Somebody in work gloves pushes and steers a 215 kg workshop cart by this piece. It spans two level arms of 40 mm square steel tube whose inner faces are 510 mm apart, and is welded to both at mid-height, with its axis 18 mm in from their capped ends. The push is 400 N, at worst with one hand in the middle. It lives indoors among grinding dust and is coated together with the frame; 200 a year.

A round bar suits the glove, so I take steel tube of 25 mm outside diameter. Its end then lands wholly on the flat side of the 40 mm arm, with room for a weld all round.

With a 2 mm wall the section modulus is 770 mm³. If the welded ends gave no help at all, 400 N in the middle would bend it with 400 x 510 / 4 = 51,000 N mm, or 66 MPa. S235 yields at 235, so there is ample room for knocks.

The arms' inner faces are flat and parallel, so both ends are plain square saw cuts at 510 mm, with no notching. The welds close the tube's ends, and powder coating follows on the finished frame.

The model, in build123d:

```python
"""Handle bar."""

import math
from functools import cache
from build123d import *

DECK_W = 590
TUBE = 40
BAR_D = 25


def outline(points, plane=Plane.XY, r=0):
    """A closed sketch through corner points; an entry of two points is an arc through the first to the second."""
    with BuildSketch(plane) as sketch:
        with BuildLine():
            here = points[0]
            for step in [*points[1:], points[0]]:
                if isinstance(step[0], tuple):
                    ThreePointArc(here, *step)
                    step = step[1]
                elif math.dist(here, step) > 1e-6:
                    Line(here, step)
                here = step
        make_face()
        if r:
            fillet(sketch.vertices(), r)
    return sketch.sketch


def spin(points, mode=Mode.ADD, at=Plane.XY):
    """Revolves a half section of (radius, height) points about the z axis of a plane."""
    revolve(outline(points, Plane(at.origin, at.x_dir, -at.y_dir)), Axis(at.origin, at.z_dir), mode=mode)


def ring(inner, outer, z0, z1, mode=Mode.ADD, at=Plane.XY):
    spin([(inner, z0), (outer, z0), (outer, z1), (inner, z1)], mode, at)


@cache
def make_ring(bore, outside, width):
    """A plain round tube, drawn upright: its axis is z and one end lies at z = 0. In the cart it lies level."""
    with BuildPart() as part:
        ring(bore / 2, outside / 2, 0, width)
    return part.part


BAR_L, BAR_WALL = DECK_W - 2 * TUBE, 2

result = make_ring(BAR_D - 2 * BAR_WALL, BAR_D, BAR_L)
```
